Two of these links a year are needed, as light as possible, to turn through 240° about an upright axis between fixed plates 57 mm above and below their middle, and to carry an underwater arm's shoulder. From that axis and middle, a chamber, fed at 207 bar and relieved at 230, takes a vane rotor (102 mm tip circle, 71.7 long, journals 40 in bushes of 44, with a shaft seal 50 across and 3 thick in the chamber's floor) and is closed from above by a lid that seats at 44 mm height with 24 M6 screws on a 114 mm circle, and whose 105 mm spigot reaches down to 36 mm and squeezes a sealing ring of 102 x 105 x 2.5 mm; two 10 mm pins 37 mm behind and 9 to each side hold its divider. A 30 mm cross pin in 34 mm bushes lies 121 mm ahead, inside an arm fork 70 mm wide, and a 20 mm pin 143 mm ahead and 82 below takes a cylinder's eye, 30 mm wide and 22 in radius, which pushes with up to 72 kN.

Chamber, shoulder pivot and cylinder lug share their loads, so they are one piece. It is milled from titanium grade 5, which is strong and little more than half as heavy as steel; two a year would not repay a forging die.

The barrel is 128 mm outside. With 230 bar in its 102 mm bore, the 13 mm wall bears 23 × (64² + 51²) / (64² − 51²) = 103 MPa. Bore and floor meet in a radius of 6 mm, because that corner is the most stressed.

Ahead, a tongue 66 mm wide leaves 2 mm on each side of the arm's fork. A slot of 32 mm splits it into two cheeks of 17 mm, with 1 mm of play on each side of the cylinder's eye. At 72 kN its pin presses with 72,000 / (2 × 17 × 20) = 106 MPa. The cheeks reach 105 mm down to surround that pin, and an M6 screw from the front keeps it in.

Chamber and lid seat are ground for the seals.

CAD program (build123d, mm):

```python
"""Shoulder housing. The azimuth actuator's barrel, with a fork for the shoulder pin and the cylinder's rod."""

from functools import cache
from math import cos, radians, sin
from types import SimpleNamespace as Sizes
from build123d import *

SHOULDER_OFFSET = 121
END_WALL = 19
CAP_FLANGE = 11
BUSH_WALL = 2
BUSH_SEAT = 14.2
HUB_SEAL = 5
HUB_SEAL_T = 3
FLOOR_R = 6  # between bore and floor: 222 MPa there with 230 bar all round the large chamber
CORNER_W = 1.5
CORNER_SEAT = 2.2
DOWEL_DEPTH = 7
LARGE = Sizes(name="Large", r=64, width=110, bore=102, hub=43, journal=40, spline=39, teeth=18, swing=136, feed=9, cap_screws=24,
              pin=10, pin_length=85, pins=[(-37, -9), (-37, 9)], shim=50,
              cheek="Large cheek", cheek_t=18, cheek_length=165, cheek_half=54, ears=None, screw=10, screw_length=25, sink=10.5,
              screws=[(-122, -26), (-122, 26), (-151, -40), (-151, 40)], dowel=12, dowel_length=24, dowel_hole=16, dowels=[(-148, -21), (-148, 21)],
              way=-136, way_d=18, cover_h=26)
SMALL = Sizes(name="Small", r=54, width=92, bore=82, hub=36, journal=30, spline=29, teeth=14, swing=91, feed=8, cap_screws=16,
              pin=8, pin_length=65, pins=[(-26, -13), (-26, 13)], shim=42,
              cheek="Small cheek", cheek_t=14, cheek_length=114, cheek_half=44, ears=None, screw=8, screw_length=16, sink=8.5,
              screws=[(-74, -29), (-74, 29), (-101, -29), (-101, 29)], dowel=10, dowel_length=20, dowel_hole=12, dowels=[(-87, -17), (-87, 17)],
              way=-87, way_d=14, cover_h=20)
TONGUE_W, TONGUE_R, EYE_W, EYE_R = 66, 44, 30, 22
SHOULDER_PIN = 30
CYLINDER_PIN = 20
ROD_PIN_AT = (22, -82)  # forward and up from the shoulder axis
PIN_SCREW_Y = 24.5
CUT = Mode.SUBTRACT


def polar(r, bearing):
    return r * cos(radians(bearing)), r * sin(radians(bearing))


def ring(pcd, count, start=0):
    return [polar(pcd / 2, start + 360 * k / count) for k in range(count)]


def level(z):
    return Plane.XY.offset(z)


def outline(corners, plane=Plane.XY):
    """A face through corners (x, y) or (x, y, radius)."""
    with BuildSketch(plane) as sketch:
        with BuildLine():
            Polyline(*[c[:2] for c in corners], close=True)
        make_face()
        for x, y, radius in (c for c in corners if len(c) == 3):
            fillet(sketch.vertices().sort_by_distance((x, y, 0))[0], radius)
    return sketch.sketch


def panel(xs, ys, radius=0, plane=Plane.XY):
    corners = [(xs[0], ys[0]), (xs[1], ys[0]), (xs[1], ys[1]), (xs[0], ys[1])]
    return outline([(*c, radius) if radius else c for c in corners], plane)


def span(size, middle=0):
    return middle - size / 2, middle + size / 2


def lathe(*profile):
    """Revolves corners (diameter, z) about z."""
    revolve(outline([(c[0] / 2, *c[1:]) for c in profile], Plane.XZ), Axis.Z)


def discs(plane, points, d, bore=0):
    with BuildSketch(plane) as sketch:
        with Locations(*points):
            Circle(d / 2)
            if bore:
                Circle(bore / 2, mode=CUT)
    return sketch.sketch


def holes(plane, points, d, depth):
    """Holes into the face on that plane; a negative depth goes along its normal."""
    extrude(discs(plane, points, d), -depth, mode=CUT)


def chamber_length(a):
    return a.width - 2 * END_WALL


def cap_seat(a):
    return a.bore + 2 * CORNER_W


def chamber_heights(a):
    """Its floor, the floor of the corner ring's rebate, and the face under the cap."""
    return -chamber_length(a) / 2, chamber_length(a) / 2 - CORNER_SEAT, a.width / 2 - CAP_FLANGE


def cap_screws(a):
    return ring(2 * a.r - 14, a.cap_screws, 180 / a.cap_screws)


@cache
def chamber(size):
    """What a link loses to its actuator: cap seat, bore, seal and bush seats, dowel holes and threads."""
    a = LARGE if size == "Large" else SMALL
    (floor, rebate, face), seat = chamber_heights(a), a.journal + 2 * BUSH_WALL
    with BuildPart() as p:
        back, lip, seal = -a.width / 2, BUSH_SEAT - a.width / 2, a.journal + 2 * HUB_SEAL
        lathe((0, back), (seat + 1.2, back), (seat, back + 0.6), (seat, lip), (a.journal + 0.4, lip), (a.journal + 0.4, floor - HUB_SEAL_T),
              (seal, floor - HUB_SEAL_T), (seal, floor), (a.bore, floor, FLOOR_R), (a.bore, rebate), (cap_seat(a), rebate), (cap_seat(a), face - 0.7), (cap_seat(a) + 1.4, face), (0, face))
        extrude(panel(span(2 * a.r + 4), span(2 * a.r + 4), plane=level(face)), CAP_FLANGE)
        extrude(discs(level(floor), a.pins, a.pin), -DOWEL_DEPTH)
        extrude(discs(level(face), cap_screws(a), 6), -14)
        extrude(discs(level(face), cap_screws(a), 5), -17)
    return p.part


def barrel_outline(a, half, length, plane=Plane.XY):
    """A round end that runs into a straight link."""
    with BuildSketch(plane) as sketch:
        Circle(a.r)
        Rectangle(length, 2 * half, align=(Align.MIN, Align.CENTER))
        fillet([v for v in sketch.vertices() if 0 < v.X < a.r - 1], 20)
    return sketch.sketch


low, lug = -LARGE.width / 2, (SHOULDER_OFFSET + ROD_PIN_AT[0], ROD_PIN_AT[1])
front, bottom = lug[0] + EYE_R + 1, lug[1] - EYE_R - 1
with BuildPart() as p:
    extrude(barrel_outline(LARGE, TONGUE_W / 2, front, level(bottom)), TONGUE_R - bottom)
    side_view = [(-70, low), (100, low, 14), (lug[0] - 14, bottom, EYE_R), (front, bottom, EYE_R), (front, TONGUE_R, TONGUE_R), (-70, TONGUE_R)]
    extrude(outline(side_view, Plane.XZ), 70, both=True, mode=Mode.INTERSECT)
    extrude(panel((92, front + 20), span(EYE_W + 2), 11, level(bottom)), TONGUE_R - bottom, mode=CUT)
    add(chamber("Large"), mode=CUT)
    face = Plane.XZ.offset(TONGUE_W / 2)
    holes(face, [(SHOULDER_OFFSET, 0)], SHOULDER_PIN + 2 * BUSH_WALL, TONGUE_W)
    holes(face, [lug], CYLINDER_PIN, TONGUE_W)
    holes(Plane.YZ.offset(front), [(PIN_SCREW_Y, lug[1])], 6, front - lug[0])

result = p.part
```
